- Closes the rear half of a robot's housing, 220 mm across flats with 35 mm corner chamfers, against dust and fingers. It carries no load.
- Datum, seen from behind: centre line, top of the base plate; x right, z up. The top plate's underside is at z 422.
- A like cover closes the front half; the two meet halfway along the sides.
- M3 threads: on each side at that meeting line, z 10, 211 and 412; on the rear face at x 0, z 10 and 412.
- Boards, connectors and valve behind it fill x -34 to 75 and z 24 to 403. They are serviced with this cover in place; a separate service cover closes over it.
- Clean-air machine: no loose burrs or flaking finish.
- 300 a year.

A flat blank with four 45° bends gives the whole half-shell in one piece without tooling, so I laser-cut it from 1.52 mm 5052, which bends well at a 3 mm inside radius. It is 421.4 mm tall, which leaves 0.3 mm at base and top plate.

The service opening is 390 mm high, from z 18 to 408. The outermost board screws sit close to the right-hand bend, where a screwdriver would foul a flat-faced window. The opening therefore runs round that bend and 12 mm along the corner face. Strips of about 18 mm below and 14 mm above keep the shell in one piece and carry the two rear screws.

The side holes are centred on the seam, so each edge has half a hole and one screw holds both covers. Brushing breaks the cut edges by 0.3 mm before anodising.

CAD program (FreeCAD, mm):

```python
"""Rear cover. Boards, fuses, valve and filter are reached through its opening, which runs on round one bend to free the outer screws.

z = 0 is the cover's lower edge, 0.3 above the top of the base plate, and the rear face looks along -y. COVER_SCREW_Z and OPENING_Z count from the base plate's underside.
"""

import math
import FreeCAD as App
import Part
from FreeCAD import Vector

WIDTH, CORNER, HEIGHT = 220, 35, 448
BASE_T = 16
TOP_T = 10
SHEET, BEND_R, SEAM = 1.52, 3, 0.6
CEILING = HEIGHT - TOP_T
COVER_GAP, COVER_SCREW_IN = 0.3, 10
COVER_BREAK = 0.3  # the covers' cut edges are broken so far when they are brushed, before anodising
COVER_H = CEILING - BASE_T - 2 * COVER_GAP
COVER_SCREW_Z = (BASE_T + COVER_SCREW_IN, (BASE_T + CEILING) / 2, CEILING - COVER_SCREW_IN)
OPENING_Z = (34, 424)
OPENING_X = 55
OPENING_WING = 12


def polar(r, angle, x=0, y=0):
    return x + r * math.cos(math.radians(angle)), y + r * math.sin(math.radians(angle))


def drilled(shape, places, d, depth):
    """The shape with a hole at each place, a point on a face and the way that face looks."""
    return shape.cut([Part.makeCylinder(d / 2, depth, point, -way) for point, way in places])


def rounded(points, r):
    """The edges of a line through points, with its corners rounded to the radius r."""
    edges, start = [], points[0]
    for a, p, b in zip(points, points[1:], points[2:]):
        u, v = (a - p).normalize(), (b - p).normalize()
        half = u.getAngle(v) / 2
        first, last = p + u * (r / math.tan(half)), p + v * (r / math.tan(half))
        middle = p + (u + v).normalize() * (r / math.sin(half) - r)
        edges += [Part.LineSegment(start, first).toShape(), Part.Arc(first, middle, last).toShape()]
        start = last
    return edges + [Part.LineSegment(start, points[-1]).toShape()]


def bent_section(points, t, r):
    """A sheet's section: its outer face runs through points, and every bend turns left with the inner radius r."""
    points = [Vector(*p, 0) for p in points]
    lefts = [Vector(0, 0, 1).cross(b - a).normalize() for a, b in zip(points, points[1:])]
    inner = [p + (m + n) * (t / (1 + m.dot(n))) for p, m, n in zip(points, lefts[:1] + lefts, lefts + lefts[-1:])]
    edges = rounded(points, r + t)
    edges.append(Part.LineSegment(points[-1], inner[-1]).toShape())
    edges += rounded(inner[::-1], r)
    edges.append(Part.LineSegment(inner[0], points[0]).toShape())
    return Part.Face(Part.Wire(edges))


COVER_PATH = [(-WIDTH / 2, -SEAM / 2), (-WIDTH / 2, CORNER - WIDTH / 2), (CORNER - WIDTH / 2, -WIDTH / 2), (WIDTH / 2 - CORNER, -WIDTH / 2), (WIDTH / 2, CORNER - WIDTH / 2), (WIDTH / 2, -SEAM / 2)]
COVER_HOLES, COVER_HOLE_D = [z - BASE_T - COVER_GAP for z in COVER_SCREW_Z], 3.8


def cut_edges(sheet):
    """Where a sheet's two sides meet its cut faces, which are one thickness wide."""
    rims = [edge for face in sheet.Faces if 2 * face.Area < SHEET * sum(e.Length for e in face.Edges) for edge in face.Edges]
    return [edge for edge in rims if sum(edge.isSame(e) for e in rims) == 1]


def cover_holes(shape):
    shape = drilled(shape, [(Vector(0, -WIDTH / 2, z), Vector(0, -1, 0)) for z in COVER_HOLES[::2]], COVER_HOLE_D, SHEET)
    return drilled(shape, [(Vector(s * WIDTH / 2, 0, z), Vector(s, 0, 0)) for z in COVER_HOLES for s in (-1, 1)], COVER_HOLE_D, SHEET)


OPENING = [z - BASE_T - COVER_GAP for z in OPENING_Z]

edge = polar(OPENING_WING, 45, *COVER_PATH[3])
inner, outside = polar(2 * SHEET, 135, *edge), -WIDTH / 2 - 1
cover = bent_section(COVER_PATH, SHEET, BEND_R).extrude(Vector(0, 0, COVER_H))
corners = [(-OPENING_X, outside), (edge[0], outside), polar(1, -45, *edge), inner, (-OPENING_X, inner[1])]
outline = Part.makePolygon([Vector(x, y, OPENING[0]) for x, y in corners + corners[:1]])
cover = cover.cut(Part.Face(outline).extrude(Vector(0, 0, OPENING[1] - OPENING[0])))
cover = cover.makeChamfer(COVER_BREAK, cut_edges(cover))
cover = cover_holes(cover)

result = cover
Part.show(result)
```
